The auger of a dredging robot has no central shaft. A steel beam circles round its axis and carries blades that push silt sideways to a suction mouth.

- Beam: a rectangular tube, 30 mm radially by 60 mm, corners rounded to 8 mm. Its middle is 67 mm from the axis. Blades can be slid on from its end before the cranks are fitted.
- The blade's plane is tilted 25 degrees from square to the axis. The tilt line through the axis lies 55 degrees round from the beam.
- The hood's shell comes as close as 117 mm to the axis. Keep 8 mm from it.
- This blade needs only the part of the circle round the beam.
- The auger turns at 100 rpm and stalls at 350 N·m, which may all fall on one blade.
- Sand, gravel and rope pass.
- 120 a year.

Sand wears this edge all day, so I choose 5 mm wear steel of 450 HB, cut by laser. It is left flat: tilted by 25 degrees, a flat plate pushes silt along as a piece of screw would, and needs no pressing.

A tilted plate needs an oval rim to sweep a round path. An arc of 115 mm radius, centred 9 mm off the axis, comes close enough. It reaches just under 109 mm at the most, which keeps the 8 mm to the shell.

The beam passes through a closed window, stretched by 1/cos 25° to suit the tilt and drawn 1.5 mm larger all round. The beam crosses the 5 mm plate aslant, which takes 0.92 mm of it at the beam's broad sides and leaves 0.5 mm a side for sliding and welding. With 1 mm all round, less than 0.1 mm a side would be left; a tube may well be 0.5 mm over size, and would jam. At stall the rim may take 350 / 0.106 = 3.3 kN, and a weld all round the beam spreads it. The inner edge curves close round the window, so the middle stays open for rope to fall clear. The plate is preheated for welding.

The part in build123d (millimetres):

```python
"""Short blade."""

from math import cos, hypot, radians
from build123d import *

CORE = (30, 60)
CORE_AT = 67
BLADE_T = 5
BLADE_R = 106
BLADE_ARC = 115
BLADE_SLANT = 25
BLADE_LEAD = 55


def outline(*corners):
    """A flat face through the corners; (u, v, r) is rounded."""
    with BuildSketch() as sketch:
        with BuildLine():
            Polyline(*[c[:2] for c in corners], close=True)
        make_face()
        for u, v, r in (c for c in corners if len(c) == 3):
            fillet(sketch.vertices().sort_by_distance((u, v, 0))[0], r)
    face = sketch.face()
    return face if face.normal_at().Z > 0 else -face


def blade(*edge):
    """A piece of a screw flight, which is threaded aslant on the beam; edge is its inner side."""
    stretch = 1 / cos(radians(BLADE_SLANT))
    corners = [Vector(CORE_AT + a * CORE[0] / 2, b * CORE[1] / 2).rotate(Axis.Z, -BLADE_LEAD) for a, b in ((1, 1), (-1, 1), (-1, -1), (1, -1))]
    with BuildSketch() as hole:
        add(outline(*[(p.X, p.Y * stretch, 6) for p in corners]))
        offset(amount=1.5)  # the beam's slant through the plate takes 0.92 of it
    with BuildPart() as flight:
        with BuildSketch() as plan:
            with Locations((BLADE_R - BLADE_ARC, 0)):
                Circle(BLADE_ARC)
            add(outline(*edge, (130, edge[-1][1]), (130, edge[0][1])), mode=Mode.INTERSECT)
            rim = [v for v in plan.vertices() if abs(hypot(v.X + BLADE_ARC - BLADE_R, v.Y) - BLADE_ARC) < 0.01 and abs(v.Y) > 1]
            fillet(rim, 6)
            add(hole.sketch, mode=Mode.SUBTRACT)
        extrude(amount=BLADE_T / 2, both=True)
    return flight.part


result = blade((120, -38), (42, -2, 16), (-20, -58, 30), (-50, -125))
```
